This is the control flap on the left wing of a survey drone that flies at up to 100 km/h. It must:

- continue the wing's section behind a hinge axis in the chord plane, swept 16°, over 435 mm of span. The trailing edge lies 53 mm aft of the axis at the inner end and 49 mm at the outer. At the axis the wing reaches up to 6 mm above it and 8 mm below;
- swing 20° each way. The wing's rear face stands 1.3 mm ahead of the axis;
- take three nylon hinge leaves, 16 wide, 14 long and 1 thick, at 30, 225 and 420 mm along the axis from the inner end;
- take a control horn on its underside at 101 mm, with a base 24 mm wide and 2 thick, from 5 to 27 mm aft of the axis;
- bear 0.27 N m about the hinge;
- be light. We need 300 a year.

A flap this small carries little load, so weight and a true section matter most. It is moulded in polyurethane foam, with a trailing edge 3.2 mm thick.

The swing settles the front face. It starts 1.3 mm behind the axis and leans back 10° above and below the chord plane. At 20° the lower corner, about 8 mm from the axis, then stops some 1 mm short of the wing. A square face would leave next to no gap.

The three hinge pockets and the horn's pocket all open downward, so they need no slides in the mould and the parts are glued in from one side. The horn's pocket is 24.2 mm wide, and its flat roof lies 1.5 mm below the chord plane, which leaves foam above the base. The end faces have 1.5° of draft.

The model, in CadQuery:

```python
"""Left elevon. x runs aft from the drone's nose, y to the right from its centre line and z up from the chord plane.

The right elevon is built first, then mirrored to the left, toward -y. hinge_line() gives the hinge axis and its inner end."""

import math
import cadquery as cq

DRAFT = 1.5
EDGE = 1.6  # half of a foam trailing edge
GLUE = 0.1
FAR = 100  # how far a cutter runs out past the skin
ROOT_Y, TIP_Y, TIP_RADIUS, TIP_TURN, TIP_ARC = 215, 921, 40, 75, 52
WING_ROWS = [(ROOT_Y, 250, 705, 24, 25, 1.3, 0.9), (285, 291, 706, 23, 22, 1.3, 0.9), (360, 336, 713, 21, 19, 1.3, 0.9), (450, 390, 731, 19, 16, 1.3, 0.9),
             (550, 449, 758, 17, 14, 1.3, 0.9), (735, 559, 809, 14, 11, 1.3, 0.9), (TIP_Y, 670, 861, 10, 8, 1.3, 0.9), (TIP_Y + TIP_ARC, 704, 875, 7, 7, 1.1, 1.1)]
HINGE_AT = (686, 482)
HINGE_SWEEP = 16
ELEVON_END = 917
HINGE_GAP = 1.3
ELEVON_BEVEL = 10
HINGES = (30, 225, 420)
LEAF_W = 16
LEAF_L = 14
LEAF_T = 1
LINK_Y = 101
HORN_BASE = (5, 27, 24, 2)
HORN_Z = -1.5
sin, cos, tan = (lambda a, f=f: f(math.radians(a)) for f in (math.sin, math.cos, math.tan))


def between(rows, s):
    """The row at s, on a smooth curve through the given rows that never overshoots them."""
    rates = [[(v - u) / (b[0] - a[0]) for u, v in zip(a, b)] for a, b in zip(rows, rows[1:])]
    slopes = [rates[0], *([2 * p * q / (p + q) if p * q > 0 else 0 for p, q in zip(a, b)] for a, b in zip(rates, rates[1:])), rates[-1]]
    k = min(max(sum(r[0] <= s for r in rows) - 1, 0), len(rows) - 2)
    h = rows[k + 1][0] - rows[k][0]
    t = (s - rows[k][0]) / h
    return [(1 + 2 * t) * (1 - t) ** 2 * a + t * (1 - t) ** 2 * h * p + t * t * (3 - 2 * t) * b + t * t * (t - 1) * h * q
            for a, b, p, q in zip(rows[k], rows[k + 1], slopes[k], slopes[k + 1])][1:]


def height(t, depth, fall):
    """One side of an aerofoil at the fraction t of its chord."""
    crest = 1 / (1 + 2 * fall)
    return depth * math.sqrt(t / crest) * ((1 - t) / (1 - crest)) ** fall + EDGE * math.sqrt(t)


def foil(plane, nose, tail, up, down, fall_up, fall_down):
    """An aerofoil section on a plane."""
    steps = [(k / 12) ** 2 for k in range(13)]
    line = [(t, height(t, up, fall_up)) for t in steps[::-1]] + [(t, -height(t, down, fall_down)) for t in steps[1:]]
    points = [plane.toWorldCoords((nose + (tail - nose) * t, h, 0)) for t, h in line]
    return cq.Wire.assembleEdges([cq.Edge.makeSpline(points, parameters=list(range(len(points)))), cq.Edge.makeLine(points[-1], points[0])])


def station(s):
    """The plane of the section at s along the span, which turns up at the tip."""
    turn = max(s - TIP_Y, 0) / TIP_ARC * TIP_TURN
    return cq.Plane((0, min(s, TIP_Y) + TIP_RADIUS * sin(turn), TIP_RADIUS * (1 - cos(turn))), (1, 0, 0), (0, -cos(turn), -sin(turn)))


def hinge_line():
    """On the elevon's hinge: x points aft and y along the hinge, from its inner end."""
    return cq.Location(cq.Vector(*HINGE_AT, 0), cq.Vector(0, 0, 1), -HINGE_SWEEP)


def wing_skin():
    stations = [*range(ROOT_Y, TIP_Y - 90, 40), *(TIP_Y - back for back in (71, 45, 26, 11)), *(TIP_Y + TIP_ARC * k / 5 for k in range(6))]
    return cq.Solid.makeLoft([foil(station(s), *between(WING_ROWS, s)) for s in stations])


def elevon_block(behind, bevel, lean):
    """What lies behind the hinge line, between the elevon's ends. Its faces lean away from the chord plane."""
    sections = []
    for z in (-15, 0, 15):
        y0, y1 = HINGE_AT[1] + abs(z) * tan(lean), ELEVON_END - abs(z) * tan(lean)
        x = lambda y: HINGE_AT[0] + (y - HINGE_AT[1]) * tan(HINGE_SWEEP) + (behind + abs(z) * tan(bevel)) / cos(HINGE_SWEEP)
        corners = [(x(y0), y0, z), (x(y0) + FAR, y0, z), (x(y1) + FAR, y1, z), (x(y1), y1, z)]
        sections.append(cq.Wire.makePolygon([cq.Vector(*p) for p in corners], close=True))
    return cq.Solid.makeLoft(sections, True)


def under_wing(x0, x1, y0, y1, top, corner=0.5):
    """A pocket in the underside, placed from the hinge line and widening downward by the draft."""
    outline = cq.Sketch().rect(x1 - x0 + 2 * GLUE, y1 - y0 + 2 * GLUE).vertices().fillet(corner)
    pocket = (
        cq.Workplane(cq.Plane(((x0 + x1) / 2, (y0 + y1) / 2, top), (1, 0, 0), (0, 0, -1)))
        .placeSketch(outline)
        .extrude(top + 30, taper=-DRAFT)
    )
    return cq.Workplane(obj=pocket.val().moved(hinge_line()))


def make_right_elevon():
    elevon = cq.Workplane(obj=wing_skin()).intersect(cq.Workplane(obj=elevon_block(HINGE_GAP, ELEVON_BEVEL, DRAFT)))
    for y in HINGES:
        elevon = elevon.cut(under_wing(-LEAF_L - 1, LEAF_L + 1, y - LEAF_W / 2 - 1, y + LEAF_W / 2 + 1, LEAF_T / 2, 2))
    return elevon.cut(under_wing(-2, HORN_BASE[1], LINK_Y - HORN_BASE[2] / 2, LINK_Y + HORN_BASE[2] / 2, HORN_Z))


result = make_right_elevon().mirror("XZ")
```
